- Adds friction to the pivot screw of scissors, so that the tension stays where the user sets it.
- It lies in a 1.5 mm hole drilled straight across an M3 x 0.35 steel screw, 3.0 mm over the thread.
- Around the screw is a steel blade, tapped to suit, which closes both ends of the hole.
- It must stay put while the screw is handled, and must enter the tapped hole without being shaved off.
- The bearing under the screw's head drags with up to 20 N x 0.1 x 2.4 mm = 5 N mm; the pellet has to hold more than this.
- The user turns the screw now and then with a small screwdriver.
- Oil, water, disinfectant.
- 4,000 a year for new scissors, and a spare at each regrind.

Something soft has to press into a steel thread, spring back and not score it. Nylon, PA6, does this, and a plain pellet is quickly turned from rod.

It is 1.58 mm across, 0.08 mm over its hole, so it stays in the screw when pressed in. At 3.1 mm long it stands 0.05 mm proud of the thread at each end, and the blade's thread presses into both ends at once. That balances the side push on the screw.

The ends are domed to a 1.55 mm radius, the same as half the length. They follow the round of the screw and ride into the tapped hole instead of meeting it with a corner. I estimate a hold of 13 to 18 N mm once the nylon has relaxed, against the 5 N mm of drag; this is to be tested.

The model, in FreeCAD:

```python
"""Lock pellet."""

from math import sqrt
import FreeCAD as App
import Part
from FreeCAD import Vector

PIVOT_THREAD = 3
PELLET_HOLE = 1.5
PELLET_D, PELLET_LENGTH = PELLET_HOLE + 0.08, PIVOT_THREAD + 0.1


def pellet_profile():
    """Radius and height, from one domed end to the other; z = 0 is the screw's axis."""
    side, end = PELLET_D / 2, PELLET_LENGTH / 2
    rim = sqrt(end**2 - side**2)
    mid = sqrt(end**2 - (side / 2) ** 2)
    top, top_rim = Vector(0, 0, end), Vector(side, 0, rim)
    bottom, bottom_rim = Vector(0, 0, -end), Vector(side, 0, -rim)
    edges = [
        Part.Arc(top, Vector(side / 2, 0, mid), top_rim).toShape(),
        Part.LineSegment(top_rim, bottom_rim).toShape(),
        Part.Arc(bottom_rim, Vector(side / 2, 0, -mid), bottom).toShape(),
        Part.LineSegment(bottom, top).toShape(),
    ]
    return Part.Face(Part.Wire(edges))


result = pellet_profile().revolve(Vector(0, 0, 0), Vector(0, 0, 1), 360)
Part.show(result)
```
